Turned by a knob with up to 2.5 N·m, this stem loads a regulator's spring with up to 890 N, 1 mm a turn, from 1.5 mm above to 5 mm below its neutral place. Heights start at the floor of the 6 mm wide, 1.5 mm deep bronze cup that it presses on: a bronze bush threaded M10×1, through which it is screwed from below, spans 5.5 to 14.5 mm and must stop it at the top; a 5 mm thick M10×1 stop nut lies under the knob's hub, which has a 7 mm square hole and spans 24.5 to 31.5 mm; a 1.6 mm washer and a 7 mm high M6 locknut follow, under a cap at 43.8 mm. It stays dry and outside the gas, and the order is 1,000 a year.

Nothing here touches the gas, so free-cutting 303 will do. It is turned from bar with the square milled, and runs in bronze, so the thread does not seize.

The 5.6 mm tip is rounded by 1 mm and stands 2 mm proud, so it bears in the cup while the collar stays clear of the rim. The 14 mm collar's upper face lies at 4 mm. It meets the bush after 1.5 turns upward, which ends the travel and keeps the stem from unscrewing.

The M10×1 thread runs from 5.5 to 23.5 mm, so the bush keeps its full length of thread on the way down. It ends 1 mm below the hub, which lets the hub press on the stop nut and lock it.

The 7 mm square ends below the hub's top, so the locknut clamps the hub and not the stem's shoulder. The M6 end reaches 42 mm, 1.8 mm under the cap.

CAD program (FreeCAD, mm):

```python
"""Adjusting stem."""

import math

import FreeCAD as App
import Part
from FreeCAD import Vector

HUB_PROUD = 0.8
THREAD_D, THREAD_LO, THREAD_HI, THREAD_RELIEF = 10, 5.5, 23.5, 8.6
COLLAR, SQUARE, HUB = 4, 7, 7
END_D, END_LO, END_HI, END_RELIEF = 6, 31.5, 42, 4.6


def half_section(*corners):
    """Face to revolve, through (diameter, z). A third number rounds that square corner, or chamfers it if negative."""
    points = [Vector(d / 2, 0, z) for d, z, *_ in corners]
    edges = []
    last = points[-1]
    for i, corner in enumerate(corners):
        point = start = end = points[i]
        size = corner[2] if len(corner) == 3 else 0
        if size:
            back = (points[i - 1] - point).normalize() * abs(size)
            ahead = (points[i + 1] - point).normalize() * abs(size)
            start, end = point + back, point + ahead
        edges.append(Part.LineSegment(last, start).toShape())
        if size > 0:
            middle = point + (back + ahead) * (1 - math.sqrt(0.5))
            edges.append(Part.Arc(start, middle, end).toShape())
        elif size < 0:
            edges.append(Part.LineSegment(start, end).toShape())
        last = end
    return Part.Face(Part.Wire(edges))


def flats(across, z, height, count=2, turn=0):
    """What a cutter takes off to leave spanner flats."""
    cut = Part.makeBox(10, across, height, Vector(across / 2, -across / 2, z))
    return [cut.rotated(Vector(0, 0, 0), Vector(0, 0, 1), turn + i * 360 / count) for i in range(count)]


foot = [(0, 0), (5.6, 0, 1), (5.6, 2), (14, 2, -0.3), (14, COLLAR)]

top = THREAD_HI + HUB - HUB_PROUD
spindle = half_section(
    *foot, (THREAD_RELIEF, COLLAR), (THREAD_RELIEF, THREAD_LO), (THREAD_D, THREAD_LO),
    (THREAD_D, THREAD_HI - 0.8), (THREAD_RELIEF, THREAD_HI), (THREAD_RELIEF, top), (END_RELIEF, top),
    (END_RELIEF, END_LO), (END_D, END_LO), (END_D, END_HI, -0.6), (0, END_HI),
).revolve(Vector(0, 0, 0), Vector(0, 0, 1), 360)
spindle = spindle.cut(flats(SQUARE, THREAD_HI, HUB, 4))

result = spindle
Part.show(result)
```
